Under the foot of a floor-mounted robot, a 155 mm round opening gives access to the wiring, and this part closes it. Around the opening lies a flat recess, 197 mm in diameter, with six M4 threads on a 182 mm circle. It is cut 3 mm into the foot's underside, which stands 3 mm off a flat plate on four pads, so the recess's floor lies 6 mm above the plate. Nothing, screw heads included, may stand below the pads, since the robot rests on them. The lid carries no load, but gets handled when the robot is on its side for service. Dust should stay out; no seal is asked for. Yearly need: 1,500.

Nothing presses on this lid, so the cheapest flat piece that stays flat is right: a disc, laser cut from 1.52 mm DC01 steel sheet. It needs no bend and no tool of its own.

The disc is 194 mm across, which leaves 1.5 mm all round in the recess for the casting's tolerance, and overlaps the opening by 19.5 mm. Six plain holes of 4.5 mm sit on the 182 mm circle.

Height decides the sheet. A pan head M4 is 3.1 mm high, and with the sheet it takes 4.6 mm of the 6 mm between the recess's floor and the plate. The heads stay 1.4 mm clear of the plate below, so the holes need no countersink.

The model, in CadQuery:

```python
"""Bottom cover."""

import math
import cadquery as cq

CLEAR = {2.5: 2.9, 3: 3.4, 4: 4.5, 5: 5.5, 8: 9, 12: 13.5}
THIN_SHEET = 1.52

HATCH_COVER_D = 194
HATCH_PCD = 182


result = (
    cq.Workplane("XY")
    .circle(HATCH_COVER_D / 2)
    .extrude(THIN_SHEET)
    .faces(">Z")
    .workplane(origin=(0, 0, THIN_SHEET))
    .polarArray(HATCH_PCD / 2, 0, 360, 6)
    .hole(CLEAR[4])
)
```
